A sprung hand lever on a module's side is held shut by this part until a screwdriver frees it. Take the centre of an M2 hole in the side wall as datum, with distances forward and outward. The wall is a flat seat up to 2.9 mm forward, then falls back, by 2.35 mm from 9 mm on. A ledge runs 3.6 mm below the hole's centre.

The lever's inner face is 0.55 mm outward. Its finger hole has a rear edge 23.3 mm forward, undercut by 0.35 mm over 1.4 mm of depth, from 1.7 mm below the datum to 1.3 mm above it; opening moves this edge forward. The screwdriver comes from the front through a window 3 mm wide, from 2 to 5 mm inward and from 0.7 mm below the datum to 3.1 mm above it, and 35 mm forward or less is free. The lever's spring puts 1.6 N on the edge, and a stray tug up to 100 N. Release must take under 20 N. 60,000 a year, indoors.

A leaf along the wall does all of this, except take the 100 N tug unbent, in one piece of hard 301 stainless strip, 0.5 mm thick and 7 mm wide, stamped in a progressive die. An M2 screw holds its rear end, and the ledge keeps it from turning.

A tooth 2.4 mm wide is lanced from the leaf and points rearward, 1.1 mm into the finger hole. The opening lever meets its end, pulls the leaf in tension, and the undercut draws the tooth in. The front end bends inward as a ramp at about 45 degrees across the whole window, so a push from the front moves the leaf to the wall.

A waist 1.6 mm wide makes it soft: under 1 N at the ramp clears the tooth, friction aside. The wall stops the leaf at about 0.3% strain.

A 100 N tug gives 100/(1.6 × 0.5) = 125 MPa of plain tension in the waist. The tooth stands off the leaf, so its root is worse off: the lever meets its end about 1 mm from the leaf's middle, and 100 N × 1 mm on 2.4 × 0.5²/6 = 0.1 mm³ gives about 1000 MPa of bending. That is where hard 301 yields. The undercut also pushes the tooth outward, with 100 N × 0.35/1.4 = 25 N about 4 mm from its root: another 100 N·mm, so about 2000 MPa in all, friction aside. As drawn, the tooth bends for good under the 100 N tug.

The strip must be 0.8 mm thick, and the wall's seat 0.3 mm deeper to make room for it. The tooth's root then has 2.4 × 0.8²/6 = 0.256 mm³, and 200 N·mm gives about 780 MPa, below yield. The waist becomes (0.8/0.5)³ = 4.1 times as stiff, so release takes under 5 N, friction aside, and the wall stops the leaf at about 0.4% strain, still elastic. This case needs a test, on samples, before the die is made.

The model, in FreeCAD:

```python
"""Catch. A leaf along the handle, with a lanced tooth in its finger hole; a screwdriver on the ramp presses it to the wall.

x runs forward from the leaf's rear end, which lies 2.5 behind the centre of the screw's hole; z runs outward from the seat."""

import FreeCAD as App
import Part
from FreeCAD import Vector

SIDES = (-1, 1)
CATCH_T = 0.5
CATCH_W = 7
CATCH_SCREW = 2.5
CATCH_HOLE, WAIST, WAIST_W, WAIST_R, TOOTH_W, TOOTH_GAP, TOOTH_SLOT = 2.2, (5.5, 22), 1.6, 1, 2.4, 0.6, (24.9, 29.8)
CATCH_LINE = [(0, CATCH_T / 2), (31.3, CATCH_T / 2), (37, -5.65)]  # the ramp lies behind the whole window
TOOTH_LINE = [(29.9, CATCH_T / 2), (29.3, CATCH_T / 2), (25.75, 1.45)]
SPRING_BEND = 4  # inside radius of hard strip, in thicknesses


def strip(line, t, r, width):
    """Bent strip: its middle line in XZ, with one bend to the right, its width about y = 0."""
    a, b, c = [Vector(x, -width / 2, z) for x, z in line]
    across = Vector(0, -1, 0)
    n1 = across.cross((b - a).normalize())
    n2 = across.cross((c - b).normalize())
    middle = (n1 + n2).normalize()
    centre = b - (n1 + n2) * ((r + t / 2) / (1 + n1.dot(n2)))
    outer = [centre + n * (r + t) for n in (n1, middle, n2)]
    inner = [centre + n * r for n in (n2, middle, n1)]
    n1, n2 = n1 * (t / 2), n2 * (t / 2)
    profile = Part.Wire([
        Part.LineSegment(a + n1, outer[0]).toShape(),
        Part.Arc(*outer).toShape(),
        Part.LineSegment(outer[2], c + n2).toShape(),
        Part.LineSegment(c + n2, c - n2).toShape(),
        Part.LineSegment(c - n2, inner[0]).toShape(),
        Part.Arc(*inner).toShape(),
        Part.LineSegment(inner[2], a - n1).toShape(),
        Part.LineSegment(a - n1, a + n1).toShape(),
    ])
    return Part.Face(profile).extrude(Vector(0, width, 0))


r = SPRING_BEND * CATCH_T

slot_w = TOOTH_W + 2 * TOOTH_GAP
openings = [
    Part.makeBox(TOOTH_SLOT[1] - TOOTH_SLOT[0], slot_w, 4, Vector(TOOTH_SLOT[0], -slot_w / 2, 0)),
    Part.makeCylinder(CATCH_HOLE / 2, 4, Vector(CATCH_SCREW, 0, 0)),
]
waist = []
for s in SIDES:
    y = s * (WAIST_W + CATCH_W) / 2
    box = Part.makeBox(WAIST[1] - WAIST[0], CATCH_W, 4, Vector(WAIST[0], y - CATCH_W / 2, 0))
    upright = [e for e in box.Edges if abs(e.tangentAt(e.FirstParameter).z) > 0.9]
    waist.append(box.makeFillet(WAIST_R, upright))

catch = strip(CATCH_LINE, CATCH_T, r, CATCH_W)
for tool in openings + waist:
    catch = catch.cut(tool)
catch = catch.fuse(strip(TOOTH_LINE, CATCH_T, r, TOOTH_W)).removeSplitter()

result = catch
Part.show(result)
```
